- Frames the display and keys on a water bath's control box and holds their circuit board.
- Datum: the centre of the panel opening, on the front of the panel's film; x right, y up.
- The panel is 0.8 mm steel, painted, with 0.2 mm film; the opening is 74.4 x 40.4 mm. The part goes in from the front; the panel's back can be reached until the box's cover goes on.
- Board: 69 x 35 mm, its front 6.3 mm behind the datum; holes for 2.2 mm tapping screws at x -28 and 17, y ±13.5.
- On the board: a display 50.3 x 19 mm and 8 mm high, at x -7; three keys 3.4 mm across and 11 mm high, at x 26.5, y 0 and ±9.5.
- A window, 73 x 35 x 1 mm, covers the display flush with the front and has 4 mm holes for the keys.
- Switch frames start 44.5 mm below the centre.
- Mains wiring lies behind, so the part must resist flame.
- 3,000 a year.

The bezel has to go in from the front and stay there, so it snaps in. A moulded part can combine frame, clips and board posts. PC-ABS of grade V0 gives the flame resistance and enough stretch for clips.

The frame is 81 x 47 mm and 3 mm thick, so it covers the opening's edge. Behind it a collar, 74 x 40 mm and 16 mm deep, enters the opening and surrounds the board.

In each short side, slits free a tongue 10 mm wide, rooted at the rear. Its hook catches about 0.7 mm behind the panel. Bending it that far over 11.5 mm strains it by about 1.3%. The slits and hooks need slides in the mould.

Four posts hold the board 6.3 mm back, which leaves 0.3 mm between display and window. A recess 1 mm deep takes the window. The keys pass through 4.4 mm holes and stand 1.7 mm proud.

The part in FreeCAD (millimetres):

```python
"""Bezel."""

import math

import FreeCAD as App
import Part
from FreeCAD import Vector

T = 0.8
OVERLAY_T = 0.2
BEZEL_W = 81
BEZEL_H = 47
BEZEL_T = 3
WINDOW_W = 73
WINDOW_H = 35
WINDOW_T = 1
COLLAR_W, COLLAR_H, COLLAR_L, COLLAR_T, CLIP_W, CLIP_L = 74, 40, 16, 1.6, 10, 13
KEYS = [(26.5, k * 9.5) for k in (1, 0, -1)]
KEY_HOLE = 4
DISPLAY_X = -7
DISPLAY_W = 50.3
DISPLAY_H = 19
FRONT_PCB_Z = -6.3
FRONT_HOLES = [(x, j * 13.5) for x in (-28, 17) for j in (-1, 1)]


def turned(*points):
    """A round body about z from its half section (radius, z)."""
    section = [Vector(r, 0, z) for r, z in points]
    face = Part.Face(Part.makePolygon(section + section[:1]))
    return face.revolve(Vector(0, 0, 0), Vector(0, 0, 1), 360)


def rounded_rectangle(width, height, radius, z=0):
    """A wire around the z axis, parallel to XY."""
    x, y = width / 2 - radius, height / 2 - radius
    arcs = []
    for i, (cx, cy) in enumerate([(x, y), (-x, y), (-x, -y), (x, -y)]):
        circle = Part.Circle(Vector(cx, cy, z), Vector(0, 0, 1), radius)
        arcs.append(circle.toShape(i * math.pi / 2, (i + 1) * math.pi / 2))
    edges = []
    for i, arc in enumerate(arcs):
        following = arcs[(i + 1) % 4]
        edges += [arc, Part.makeLine(arc.Vertexes[-1].Point, following.Vertexes[0].Point)]
    return Part.Wire(edges)


def tapered(width, height, radius, z, taper):
    """A rounded block from XY to z, its sides leaning inwards by taper degrees."""
    d = abs(z) * math.tan(math.radians(taper))
    start = rounded_rectangle(width, height, radius)
    end = rounded_rectangle(width - 2 * d, height - 2 * d, radius - d, z)
    return Part.makeLoft([start, end], True, True)


grip = T + OVERLAY_T
bezel = tapered(BEZEL_W, BEZEL_H, 3, BEZEL_T, 2)
bezel = bezel.makeFillet(0.8, [e for e in bezel.Edges if e.CenterOfMass.z > BEZEL_T - 0.001])
window = Part.Face(rounded_rectangle(WINDOW_W + 0.4, WINDOW_H + 0.4, 1.2, BEZEL_T))
bezel = bezel.cut(window.extrude(Vector(0, 0, -WINDOW_T)))

collar = tapered(COLLAR_W, COLLAR_H, 2, -COLLAR_L, 0.6)
collar = collar.cut(tapered(COLLAR_W - 2 * COLLAR_T - 0.2, COLLAR_H - 2 * COLLAR_T - 0.2, 0.6, -COLLAR_L, -0.6))

# slits that free the two side clips
slits = Part.makeBox(2 * COLLAR_W, CLIP_W + 2.4, CLIP_L, Vector(-COLLAR_W, -CLIP_W / 2 - 1.2, -CLIP_L))
clips = Part.makeBox(2 * COLLAR_W, CLIP_W, CLIP_L, Vector(-COLLAR_W, -CLIP_W / 2, -CLIP_L - grip))
collar = collar.cut(slits.cut(clips))

# barbs: the square ledge leaves room for the wall's coat, the ramp takes up the play
x = COLLAR_W / 2
profile = [(x - 1, -grip), (x - 1, -grip - 5), (x - 0.1, -grip - 5), (x + 0.9, -grip - 0.8), (x + 0.9, -grip - 0.3), (x + 0.4, -grip - 0.3), (x + 0.2, -grip)]
points = [Vector(px, -CLIP_W / 2, pz) for px, pz in profile]
barb = Part.Face(Part.makePolygon(points + points[:1])).extrude(Vector(0, CLIP_W, 0))
collar = collar.multiFuse([barb, barb.mirror(Vector(0, 0, 0), Vector(1, 0, 0))]).removeSplitter()

post = turned((0.85, 0), (2.4, 0), (2.3, FRONT_PCB_Z), (0.9, FRONT_PCB_Z))
posts = [post.translated(Vector(px, py, 0)) for px, py in FRONT_HOLES]
bezel = bezel.multiFuse([collar] + posts).removeSplitter()

display = Part.Face(rounded_rectangle(DISPLAY_W + 1.2, DISPLAY_H + 1.2, 0.5)).extrude(Vector(0, 0, BEZEL_T))
bezel = bezel.cut(display.translated(Vector(DISPLAY_X, 0, 0)))
for px, py in KEYS:
    bezel = bezel.cut(Part.makeCylinder(KEY_HOLE / 2 + 0.2, BEZEL_T, Vector(px, py, 0)))

result = bezel.removeSplitter()
Part.show(result)
```
